At the elbow of a robot arm, one shaft turns in the upper arm and carries the forearm's two side plates. From its middle outward, the same on both sides, it passes through a 40 × 68 × 15 ball bearing in the upper arm whose outer face is at 121 mm, an 8 mm spacer, a second such bearing for a levelling plate, another 8 mm spacer, and the forearm plate, 20 mm thick with a 40 mm bore, which ends at 172 mm. The forearm swings through 80° and loads its plate with up to 6 kN; the whole stack must be drawn tight without play, and the shaft goes in endwise through a 62 mm bore. 200 a year.

Both ends carry the same stack, so the shaft is symmetrical and can't go in the wrong way round. The middle is 48 mm thick and ends in shoulders at ±106 mm. They press only on the bearings' inner rings, and the collar still passes the 62 mm bore.

Outside the shoulders it is 40 mm all the way. M40 × 1.5 threads at the ends take slotted locknuts, which squeeze plate, spacers and inner rings against the shoulders. Each end stands 11 mm out of the forearm plate, enough for a 9 mm nut.

The forearm plate pulls 48.5 mm outside the upper arm's bearing: 6,000 × 48.5 / 6,283 = 46 N/mm². Quenched and tempered 42CrMo4 carries that easily and gives hard-wearing seats and threads. It is turned from ground bar.

CAD program (build123d, mm):

```python
"""Elbow shaft."""

from functools import cache
from build123d import *

LEAD = 0.5  # lead-in chamfer of bores, spigots and shafts
B6008 = (40, 68, 15)
BARREL_HALF = 121
PLATE_T = 20
FOREARM_X = 152


def outline(plane, points, corner=fillet):
    """A sketch through points (u, v) or (u, v, size of the rounded or chamfered corner)."""
    with BuildSketch(plane) as sketch:
        Polygon(*[p[:2] for p in points], align=None)
        for u, v, *size in points:
            if size:
                corner(sketch.vertices().sort_by_distance((u, v, 0))[0], size[0])
    return sketch.sketch


def half_section(*points):
    """The section of a round piece, through points (diameter, z) or (diameter, z, chamfer)."""
    return outline(Plane.XZ, [(d / 2, *rest) for d, *rest in points], chamfer)


FOREARM_OUT = FOREARM_X + PLATE_T


@cache
def make_elbow_shaft():
    """Threaded M40 x 1.5 at both ends for KM8 locknuts."""
    shoulder, end, d = BARREL_HALF - B6008[2], FOREARM_OUT + 11, B6008[0]
    with BuildPart() as shaft:
        revolve(half_section((0, -end), (d, -end, 1), (d, -shoulder), (48, -shoulder, LEAD), (48, shoulder, LEAD), (d, shoulder), (d, end, 1), (0, end)), Axis.Z)
    return shaft.part


result = make_elbow_shaft()
```
